A blow mould at 200 °C is closed by a bronze plug head. Between that head and its cool aluminium holder we need a stem that keeps the heat in the mould, lets 1.9 mm tube pass through, and carries 815 N of closing force.

Measure from the holder's face, toward the mould.

- Holder: 14 thick, bore 10 with a 0.5 chamfer on the face away from the mould, and a set screw from the side.
- The head's back face is at 49. Its shank, 6 in diameter and 14 long, points back into the stem and must float 0.25 sideways. It has a groove 3.15 wide with a 4 mm root, centred 10 behind that face. The head must not fall out.
- The mould slides over the stem. A ring with a 16 mm bore comes to 23.5, and a 13.5 mm bore begins at 35.

Operators thread the tube in from the holder's side. We need 60 a year.

Heat rules out metal, and 200 °C rules out most plastics. Glass filled PPS lasts at that temperature and costs less than PEEK. It is turned from bar.

The tail, 9.96 × 14, fills the holder's bore. A collar of 15 × 9 takes the thrust on about 98 mm², at 8.3 MPa, and ends well before the mould's ring. From there the stem is 12.8 across, which leaves 0.35 all round in the mould's bore.

The head's seat is 6.5 across and 14.5 deep: the shank floats 0.25 each way and never bottoms, so the force passes through the stem's end face.

A threaded M2.5 pin, 3.5 off the axis, crosses the shank's groove and keeps the head loosely. Its hole makes the weakest section, 72 mm²: 815 / 72 = 11 MPa. Creep there at full heat should be tested.

The tube runs in a 3 mm bore with a 60 degree mouth 7 wide.

CAD program (CadQuery, mm):

```python
"""Long plug stem."""

import math
import cadquery as cq

HOLDERS = {-1: (-197, 14), 1: (232, 24)}  # middle and thickness
JACKET_X = -65
MOULD_L = 140
HEAD_L, STEM_D, STEM_BORE, COLLAR, TAIL_D = 6, 12.8, 3, (15, 9), 10
STEM_L = {-1: JACKET_X - MOULD_L / 2 - HEAD_L - HOLDERS[-1][0] - HOLDERS[-1][1] / 2, 1: 32}
TAIL_L = {-1: HOLDERS[-1][1], 1: 28}
SHANK_D, SHANK_L, HEAD_FLOAT = 6, 14, 0.25  # the head floats on the stem and centres itself in the mould's bore
HEAD_PIN = (2.5, 8, 0.45)
HEAD_PIN_AT = (3.5, 10)
STEM_TAIL = TAIL_D - 0.04

STEM_SEAT, STEM_MOUTH = (SHANK_D + 2 * HEAD_FLOAT, SHANK_L + 0.5), 7
side = -1

length, tail = STEM_L[side], TAIL_L[side]
mouth_l = (STEM_MOUTH - STEM_BORE) / 2 / math.tan(math.radians(30))
point_l = (STEM_SEAT[0] - STEM_BORE) / 2 / math.tan(math.radians(59))  # the drill's 118 degree point

# corners (diameter, z)
profile = [
    (STEM_MOUTH, -tail),
    (STEM_TAIL - 1, -tail),
    (STEM_TAIL, 0.5 - tail),
    (STEM_TAIL, 0),
    (COLLAR[0], 0),
    (COLLAR[0], COLLAR[1]),
    (STEM_D, COLLAR[1]),
    (STEM_D, length),
    (STEM_SEAT[0], length),
    (STEM_SEAT[0], length - STEM_SEAT[1]),
    (STEM_BORE, length - STEM_SEAT[1] - point_l),
    (STEM_BORE, mouth_l - tail),  # leads the tube in
]

stem = (
    cq.Workplane("XZ")
    .polyline([(d / 2, z) for d, z in profile])
    .close()
    .revolve(360, (0, 0, 0), (0, 1, 0))
)
pin_hole = (
    cq.Workplane("YZ")
    .center(HEAD_PIN_AT[0], length - HEAD_PIN_AT[1])
    .circle(HEAD_PIN[0] / 2)
    .extrude(STEM_D / 2, both=True)
)

result = stem.cut(pin_hole)
```
